The lifting head of a can palletizer has a square welded frame, 1,260 mm over its sides. Its two end members are 40 mm square tubes running the full width. You design the member that closes the frame between them, on each side.

From the middle of your part, the end members' inner faces are at ±590 mm. Two cross tubes butt against its inner face at ±305 mm and support it; a third one meets it at the middle. Flat straps, 8 mm thick, are welded to its underside near the outer edge and hold a sheet skirt.

Allow 1.1 kN vertically at the middle, between the supports, when cans are stripped off the magnets. The top must be flush with the end members. All joints in the frame are welded. Forty a year.

The simplest answer is the same 40 mm square tube as the end members, in S235 with a 3 mm wall. It finishes flush above and below and gives the straps a flat face to be welded to.

Between the supports, 610 mm apart, 1.1 kN gives 1,100 × 610 / 4 = 168 N m. With the vent hole taken out, the section modulus is about 4,400 mm³, so the stress is 38 MPa, and the tube bends by some 0.25 mm.

It is sawn square to 1,180 mm, the clear distance between the end members. Their walls close both ends when it is welded in, so a 4.5 mm hole in the underside lets the hot air out.

CAD program (CadQuery, mm):

```python
"""Head side tube."""

import cadquery as cq

TUBE_CORNER = 1.5  # outside corner radius, in walls
LIGHT_TUBE = (40, 40, 3)
HEAD_W = 1260

HEAD_INSIDE = HEAD_W - 2 * LIGHT_TUBE[0]
length = HEAD_INSIDE
w, h, wall = LIGHT_TUBE

bore = (
    cq.Workplane("XY")
    .box(length, w - 2 * wall, h - 2 * wall)
    .edges("|X")
    .fillet((TUBE_CORNER - 1) * wall)
)
hole = cq.Workplane("XY").circle(4.5 / 2).extrude(-h)

result = (
    cq.Workplane("XY")
    .box(length, w, h)
    .edges("|X")
    .fillet(TUBE_CORNER * wall)
    .cut(bore)
    .cut(hole)
)
```
